This is the rear right corner post of a packing cell's welded frame. Datum: centre of its foot, x outward, y rearward, z up.

- Beams 80 wide and 160 high meet its front face (y −80) and, between y 0 and 80, its inner face (x −40). They do so at z 0 to 160 and 1,840 to 2,000.
- Rails 60 mm square meet the inner face at z 830 (y −10) and z 920 (y 50), and the front face at z 920 (x 10).
- Guard lugs are welded to the front and inner faces.
- A 4 mm plate closes the top, flush at z 2,000.
- The machine foot is welded to the outer face (x 40), 160 wide. In the worst overrun it pushes up with 20 kN at x 125.
- An M6 earth terminal screws to the inner face at y −50, z 460.

Dry hall, 20 a year.

The beams set the outside at 160 × 80, so the choice left is the wall. The foot pushes 125 mm off the post's axis and bends it the weak way: 20 kN × 0.125 m = 2.5 kN m. A 6 mm wall gives a section modulus of 70 cm³, hence 36 MPa, plus 8 MPa of direct load. That is low for S235 and leaves room for weld stresses.

Standard hollow section does this with one saw cut at each end. It is cut to 1,996 mm, so that the cap ends flush at 2,000.

The earth terminal needs no nut inside a closed tube: its M6 thread is tapped straight into the 6 mm wall, six pitches deep. It is drilled in a jig before welding. Without this hole the post would have no place to fasten the frame's earth. It is a 5 mm hole tapped M6 through the inner wall at y −50, z 460; the program draws it at the thread's full 6 mm. All other neighbours are welded on and ask for no holes.

The part in OpenSCAD (millimetres):

```openscad
// Rear right post.

$fn = 96;
eps = 0.01;

BASE = 240;
TOP = 2240;
MAIN_TUBE = [80, 160, 6];
CAP_T = 4;
POST_L = TOP - BASE - CAP_T;
EARTH_D = 6;
EARTH_AT = [-MAIN_TUBE[0] / 2, -50, 460];  // the earth terminal's M6, drilled 5, in the inner face

// A centred rectangle with corner radius r.
module outline(w, h, r) {
    offset(r = r)
        square([w - 2 * r, h - 2 * r], center = true);
}

// A thread right through a wall, drawn at its major diameter, going along +x from its mouth.
module tapped_hole(d, mouth, wall) {
    translate(mouth)
        rotate([0, 90, 0])
            translate([0, 0, -eps])
                cylinder(d = d, h = wall + 2 * eps);
}

// EN 10219 hollow section: width, height, wall.
module tube(size, length) {
    w = size[0];
    h = size[1];
    wall = size[2];
    linear_extrude(height = length)
        difference() {
            outline(w, h, 2 * wall);
            outline(w - 2 * wall, h - 2 * wall, wall);
        }
}

difference() {
    tube(MAIN_TUBE, POST_L);
    tapped_hole(EARTH_D, EARTH_AT, MAIN_TUBE[2]);
}
```
